Design the lower half of the clamp that holds a drone's motor to its arm; it also closes the speed controller's case and carries the pod's lower shell.

Datum: x = 0 at the motor's axis, positive outward; z = 0 at the axis of the 40 mm arm tube, which ends at x = −14. The motor mount above has M5 threads at x = −52 and −32, y = ±26, in faces at z = 0.5. The case seals against a flat at z = −24: 76 mm wide from x = −187 to −71.5, then 42 mm wide to −50, with M3 screws at x = −168 and −88, y = ±42. Wires leave the tube through a 34 × 22 mm window, x = −178 to −144. The shell's floor lies at z = −62.2, with M4 screws at (0, ±20). A cable or hose drops beside the motor's axis.

Thrust loads the front screw pair with 570 N. 80,000 a year, outdoors.

One die casting can be clamp, lid and hanger at once. In A380 it is a 2.5 mm plate whose underside is the case's sealing face, widened where the M3 bosses stand beside the case.

Three ribs on top are cut to the tube's 40 mm round. Two lie in line with the clamp screws, so 570 N goes straight from screw to tube; the third, at x = −132, steadies the long plate.

The four screw posts end at z = 0.2, which leaves 0.3 mm under the mount. The tube is gripped first, then the posts land and stop the screws from crushing it.

Two 9 mm posts reach down to the shell's floor and are tapped M4. The plate has an opening that matches the wire window, and a notch in its outer end, 24 mm wide and 20 mm deep, for the cable or hose. Walls have about 1 to 3° of draft; the clamp screws' holes are cored, then all holes are drilled in a jig and the M3 and M4 ones tapped.

The model, in build123d:

```python
"""Cradle."""

import math
from functools import cache
from build123d import *

ADD = Mode.ADD
CUT = Mode.SUBTRACT
UP = (0, 0, 1)
PITCH = {2: 0.4, 3: 0.5, 4: 0.7, 5: 0.8, 6: 1, 8: 1.25, 10: 1.5}  # ISO 261 coarse threads
TAP_DRILL = {2: 1.6, 3: 2.5, 4: 3.3, 5: 4.2, 6: 5, 8: 6.8, 10: 8.5}
CLEAR = {2: 2.4, 3: 3.4, 4: 4.5, 5: 5.5, 6: 6.6, 8: 9}  # ISO 273 medium
TUBE_D = 40


def tan(angle):
    return math.tan(math.radians(angle))


def rect(x0, x1, y0, y1):
    return [(x0, y0), (x1, y0), (x1, y1), (x0, y1)]


def both_y(half):
    return [*half, *((p[0], -p[1], *p[2:]) for p in reversed(half) if p[1])]


def outline(corners, radius=0):
    """A sketch of a polygon with rounded corners; a third number gives a corner its own radius."""
    if sum(a[0] * b[1] - a[1] * b[0] for a, b in zip(corners, [*corners[1:], corners[0]])) < 0:
        corners = corners[::-1]
    with BuildSketch(mode=Mode.PRIVATE) as sketch:
        Polygon(*[c[:2] for c in corners], align=None)
        for corner in corners:
            if r := corner[2] if len(corner) > 2 else radius:
                fillet(sketch.vertices().sort_by_distance((*corner[:2], 0))[0], r)
    return sketch.sketch


def pad(corners, z0, z1, radius=0, draft=1, mode=ADD, on=Plane.XY):
    """An extrusion from z0 that narrows toward z1 by its draft."""
    plane = on if isinstance(on, Plane) else Plane(on)
    plane = plane.offset(z0)
    if z1 < z0:
        plane, corners = Plane(plane.origin, plane.x_dir, -plane.z_dir), [(c[0], -c[1], *c[2:]) for c in corners]
    prism = Solid.extrude(outline(corners, radius).face(), (0, 0, abs(z1 - z0)))
    if draft:
        prism = prism.draft([face for face in prism.faces() if abs(face.normal_at().Z) < 0.5], Plane.XY, draft)
    add(plane * prism, mode=mode)


def posts(spots, d, z0, z1, draft=1, mode=ADD, on=Location()):
    """Round bosses or cored holes, d across at z0, that narrow toward z1."""
    high, place = abs(z1 - z0), on.location if isinstance(on, Plane) else on
    with Locations(*[place * Pos(x, y, z0) * Rot(180 * (z1 < z0), 0, 0) for x, y in spots]):
        if draft:
            Cone(d / 2, d / 2 - high * tan(draft), high, align=(Align.CENTER, Align.CENTER, Align.MIN), mode=mode)
        else:
            Cylinder(d / 2, high, align=(Align.CENTER, Align.CENTER, Align.MIN), mode=mode)


def rod(d, z0, z1, mode=ADD, on=Location()):
    posts([(0, 0)], d, z0, z1, 0, mode, on)


def hole(at, along, d, depth, **more):
    return {"at": list(at), "along": list(along), "d": d, "depth": depth, **more}


def tapped(at, along, size, depth):
    return hole(at, along, TAP_DRILL[size], depth + 3 * PITCH[size], tap=size, tap_depth=depth)


def drilled(holes):
    """Drilled, tapped and reamed holes; threads are plain, at their major diameter."""
    cutters = []
    for h in holes:
        r, deep = h["d"] / 2, h["depth"]
        wide, length = h.get("tap", h.get("ream", h["d"])) / 2, h.get("tap_depth", deep - 0.5)
        mouth = [(h["countersink"] / 2, 0), (wide, h["countersink"] / 2 - wide)] if "countersink" in h else [(wide, 0)]
        step = [(wide, length), (r, length)] if wide > r else []
        section = Plane.XZ * outline([(0, 0), *mouth, *step, (r, deep), (0, deep + r / tan(59))])
        cutters.append(Plane(h["at"], z_dir=h["along"]) * revolve(section, Axis.Z, mode=Mode.PRIVATE))
    add(cutters, mode=CUT)


def cored(spots, drill, z0, z1):
    """Tapered cores in holes that are drilled afterwards."""
    posts(spots, drill - 0.3, z0, z1, 1.2, CUT)


WIRE_WINDOW = (-178, -144, 11)
WINDOW_R = 8


def wire_window(more=0):
    start, end, half = WIRE_WINDOW
    return [(*corner, WINDOW_R + more) for corner in rect(start - more, end + more, -half - more, half + more)]


POD_BOTTOM = -64
POD_WALL = 1.8
CLAMP_SCREWS = [(x, y) for x in (-52, -32) for y in (26, -26)]
BOWL_SCREWS = [(0, 20), (0, -20)]
CASE_TOP = -24
CRADLE_T = 2.5
CASE_END = -187
CASE_SHOULDER = -71.5
CASE_HALF = 38
CASE_NECK = 21
CASE_BODY = [(CASE_END, CASE_HALF), (CASE_SHOULDER, CASE_HALF), (CASE_SHOULDER, CASE_NECK, 2)]
CASE_SCREWS = [(x, y) for x in (-168, -88) for y in (42, -42)]
CRADLE_HOLES = [*(hole((*s, CASE_TOP), UP, CLEAR[5], 25) for s in CLAMP_SCREWS), *(tapped((*s, CASE_TOP), UP, 3, 8) for s in CASE_SCREWS),
                *(tapped((*s, POD_BOTTOM + POD_WALL), UP, 4, 12) for s in BOWL_SCREWS)]


@cache
def make_cradle(as_cast=False):
    top = CASE_TOP + CRADLE_T
    with BuildPart() as part:
        pad(both_y([*CASE_BODY, (-60, CASE_NECK, 2), (-60, 33), (-25, 33), (-25, 19, 2), (-6, 19, 2), (-6, 26), (6, 26)]), CASE_TOP, top, 4, 2)
        for x, y in CASE_SCREWS:
            pad(rect(x - 4, x + 4, y * 0.8, y * 1.1), CASE_TOP, CASE_TOP + 6, 3.5, 2)
        posts(CLAMP_SCREWS, 11.5, top - 1, 0.2)  # they land on the mount before the tube is crushed
        for x in (-52, -32, -132):  # saddles under the tube
            pad(rect(x - 2.5, x + 2.5, -25, 25), top - 1, -3 if x > -100 else -12, 1, 1.5)
        rod(TUBE_D, -150, -20, CUT, Plane.YZ)
        posts(BOWL_SCREWS, 9, CASE_TOP, POD_BOTTOM + POD_WALL)
        pad(wire_window(0.15), top, CASE_TOP, 0, 3, CUT)
        pad(rect(-14, 10, -12, 12), top, CASE_TOP, 3, 3, CUT)
        cored(CLAMP_SCREWS, CLEAR[5], CASE_TOP, -3)
        if not as_cast:
            drilled(CRADLE_HOLES)
    return part.part


result = make_cradle()
```
